For a cytometer's fluid bay: one carrier for pumps and valves, so that they are tested on the bench and removed together. Positions are (y left, z up from the bench), in mm.

- Way in: an opening from y -27 to 226, z 53 to 214, straight from the front.
- Behind it, six standoffs with M3 threads: (-18, 206), (76, 206), (175, 206), (-19, 126), (47, 60), (140, 60).
- Units screwed on from the front, M3:
  - metering pump: (-18 and 34, 62 and 114)
  - valve blocks: (11.5, 32.5, 119.5 and 140.5, 163.5), (143.5 and 164.5, 94.5)
  - sensor blocks: (5, 132 and 150), (94 and 112, 83)
  - diaphragm pumps: (60, 59, 91, 108 and 140)
  - leak sensor: (127, 60 and 67)
- A tube spool at (162, 72) is screwed on from behind.
- Load: about 1.3 kg in all. Occasional drips.
- 500 a year.

All units face forward and the plate needs no depth of its own, so it is a flat laser-cut sheet of 1.5 mm galvanised steel with no bends.

Its outline is 207 x 158 mm, from y -25 to 182 and z 54 to 212. That clears the opening by 2 mm at top and right and by 1 mm at the bottom, so the plate comes straight out without tilting, once the leak sensor, which hangs below the opening, is off. On the left 44 mm stay free.

Twenty clinch nuts, pressed in from behind, take the units' screws. Each unit can then be changed from the front while the plate stays in place. The six fixing holes and the spool's hole are plain 3.4 mm clearance holes. The spool has its own thread, so its screw is reached only with the plate out; it has no moving parts and seldom needs that.

One nut of the lower diaphragm pump, at (60, 59), sets the lower edge. An M3 clinch nut needs 4.8 mm from its centre to the edge, or the edge bulges and the nut holds less. With a gap of 2 mm at the bottom too, the edge would be at z 55, only 4 mm from the nut. At z 54 it gives the nut 5 mm.

The corners are rounded to 3 mm.

The part in FreeCAD (millimetres):

```python
"""Valve plate. Carries the valves and pumps. Each of them, and the plate itself, unscrews straight through the fluid panel's opening."""

import FreeCAD as App
import Part
from FreeCAD import Vector

SHEET = 1.5
BOARD_X = 86
M3_CLEAR = 3.4
STANDOFF_HIGH = 8
CLINCH_HOLE = {3: 4.2, 4: 5.4}
SENSOR_HOLES = (-3.5, 3.5)
MOUNT_HIGH = 8
PUMP_POST = 50
PUMP_POST_PITCH = 52
VALVE_PLATE_X, VALVE_PLATE_Y, VALVE_PLATE_Z = BOARD_X - STANDOFF_HIGH, (-25, 182), (54, 212)  # lies wholly behind the fluid panel's opening; the lowest nut is 5 from the edge
VALVE_PLATE_SCREWS = [(-18, 206), (76, 206), (175, 206), (-19, 126), (47, 60), (140, 60)]  # y, z
PUMP_AT = (VALVE_PLATE_X - PUMP_POST - MOUNT_HIGH - SHEET, 8, 88)  # its head faces the opening
MANIFOLDS_AT = [(22, 181), (130, 181), (154, 112)]
MANIFOLD_Y = (-22, 18)
SOLENOID_PITCH = 21
SENSOR_BLOCKS_AT = [(5, 141), (103, 83)]
SENSOR_BLOCK = (38, 26, 20)
DIAPHRAGM_PUMPS_AT, DIAPHRAGM_SCREWS = [(66, 124), (66, 75)], [(6, -16), (6, 16)]  # waste, fill
LOOP_AT = (162, 72)
LEAK_AT = (127, 63.5)
FORE = Vector(-1, 0, 0)
AFT = Vector(1, 0, 0)
TO_RIGHT = Vector(0, -1, 0)


def span(size, middle=0):
    return (middle - size / 2, middle + size / 2)


def grid(pitch_x, pitch_y, middle=(0, 0)):
    return [(x, y) for x in span(pitch_x, middle[0]) for y in span(pitch_y, middle[1])]


def upright(points, x):
    return [Vector(x, y, z) for y, z in points]


def rods(points, way, d, length):
    """Cylinders from each point along way."""
    return [Part.makeCylinder(d / 2, length, point, way) for point in points]


def spots(place, points):
    return [place.multVec(Vector(x, y, 0)) for x, y in points]


PUMP_MOUNTS = grid(PUMP_POST_PITCH, PUMP_POST_PITCH, PUMP_AT[1:])
MANIFOLD_HOLES = [(x, MANIFOLD_Y[0] + 4.5) for x in span(SOLENOID_PITCH)]
SENSOR_BLOCK_HOLES = [(0, y) for y in span(SENSOR_BLOCK[1] - 8)]
SENSOR_SCREWS = [(x, 0) for x in SENSOR_HOLES]


def on_valve_plate(y, z, turn=0):
    """Z stands off the plate, toward the front; Y is up until it is turned."""
    facing = App.Rotation(TO_RIGHT, Vector(0, 0, 1), FORE, "ZXY")
    return App.Placement(Vector(VALVE_PLATE_X, y, z), facing * App.Rotation(Vector(0, 0, 1), turn))


MANIFOLDS, DIAPHRAGM_PUMPS = ([on_valve_plate(*at) for at in places] for places in (MANIFOLDS_AT, DIAPHRAGM_PUMPS_AT))
SENSOR_BLOCKS = [on_valve_plate(*at, turn) for at, turn in zip(SENSOR_BLOCKS_AT, (0, 90))]
LEAK_SENSOR = on_valve_plate(*LEAK_AT, -90)
VALVE_PLATE_NUTS = PUMP_MOUNTS + [(p.y, p.z) for places, points in (
    (MANIFOLDS, MANIFOLD_HOLES), (SENSOR_BLOCKS, SENSOR_BLOCK_HOLES), (DIAPHRAGM_PUMPS, DIAPHRAGM_SCREWS), ([LEAK_SENSOR], SENSOR_SCREWS))
    for place in places for p in spots(place, points)]

plate = Part.makeBox(SHEET, VALVE_PLATE_Y[1] - VALVE_PLATE_Y[0], VALVE_PLATE_Z[1] - VALVE_PLATE_Z[0],
                     Vector(VALVE_PLATE_X, VALVE_PLATE_Y[0], VALVE_PLATE_Z[0]))
plate = plate.makeFillet(3, [e for e in plate.Edges if abs(e.Length - SHEET) < 1e-6])
plate = plate.cut(rods(upright([*VALVE_PLATE_SCREWS, LOOP_AT], VALVE_PLATE_X), AFT, M3_CLEAR, SHEET))
plate = plate.cut(rods(upright(VALVE_PLATE_NUTS, VALVE_PLATE_X), AFT, CLINCH_HOLE[3], SHEET))

result = plate
Part.show(result)
```
